The generator on a mower sits under a folded steel hood that is open at the rear. Design the wall that closes that end, 1,200 a year.

Inside, the hood is 282 mm wide and its roof is 231 mm above the deck, with 2 mm corner radii. The generator's fan draws 25 litres of air a second from the space above its cowl, whose top is 148 mm above the deck. That air must enter through this wall, but fingers must not.

An M8 bolt with a 13 mm head runs fore and aft through the wall's plane, on the centreline and 15 mm above the deck. It stays in place when the hood is lifted straight off. Its head bears on a lug that stands on the deck, 12 mm behind the wall. The bolt draws the generator back to tighten the belt, and the generator's boss, 22 mm wide and 26 mm high, can then come into the wall's plane. Rain, dust and cut grass reach this side, and a radio transmitter of about 0.6 kg is parked on the roof.

The wall carries almost nothing, so it is flat 2 mm S235, laser cut and welded into the hood, where it also stiffens the open end. It is 281.6 mm wide, 0.2 mm short of the hood on each side, with 2 mm corner radii to match the folds. Its lower edge stays 3 mm above the deck, so water runs out.

Air comes in through 17 upright slots, 7 × 70 mm at 14 mm pitch. They lie from 145 to 215 mm above the deck, level with the space over the cowl. Their open area is about 81 cm², so 25 litres a second passes at 3 m/s. At 7 mm wide they keep fingers out.

The bolt gets a notch 40 mm wide that reaches 34 mm above the deck. It is open at the bottom, so the hood lifts off over the bolt without disturbing the belt's setting. It clears the boss by 9 mm on each side and 8 mm above.

The notch alone does not keep fingers out: it leaves 16 mm on each side of the bolt. The lug's designer is therefore asked for a guard on its front: a welded 5 mm steel plate, 60 mm wide, from 5 to 45 mm above the deck, with a 9 mm hole for the bolt. It overlaps the notch by 10 mm on each side and 11 mm above, and leaves 7 mm between plate and wall, the same as the slots. A 2 mm plate would leave 10 mm, which a fingertip can enter. When the boss is drawn back as far as the wall's outer face, the bolt's 4 mm locknut still clears the plate by 3 mm. The hood still lifts straight off. The mower must not run without this guard.

The model, in build123d:

```python
"""Hood end."""

from build123d import *

THIN = 2
DECK_TOP = 158
HOOD_HALF = 143
HOOD_TOP = 391
DRAW_RISE = 15


def rounded(*corners):
    """A polygon of corners (x, y) or (x, y, radius)."""
    with BuildSketch() as sketch:
        with BuildLine():
            Polyline(*[c[:2] for c in corners], close=True)
        make_face()
        for x, y, r in [c for c in corners if len(c) == 3]:
            fillet(sketch.vertices().sort_by_distance((x, y, 0))[0], r)
    return sketch.sketch


HOOD_H = HOOD_TOP - DECK_TOP

half, top = HOOD_HALF - THIN - 0.2, HOOD_H - THIN - 0.2
with BuildPart() as end:
    with BuildSketch(Plane.XZ):
        add(rounded((-half, 3, 2), (half, 3, 2), (half, top, 2), (-half, top, 2)))
        RectangleRounded(40, 4 * DRAW_RISE + 8, 5, mode=Mode.SUBTRACT)  # the notch for the draw bolt; it needs the guard asked for on the lug
        with Locations((0, 180)), GridLocations(14, 0, 17, 1):
            SlotOverall(70, 7, rotation=90, mode=Mode.SUBTRACT)
    extrude(amount=THIN / 2, both=True)

result = end.part
```
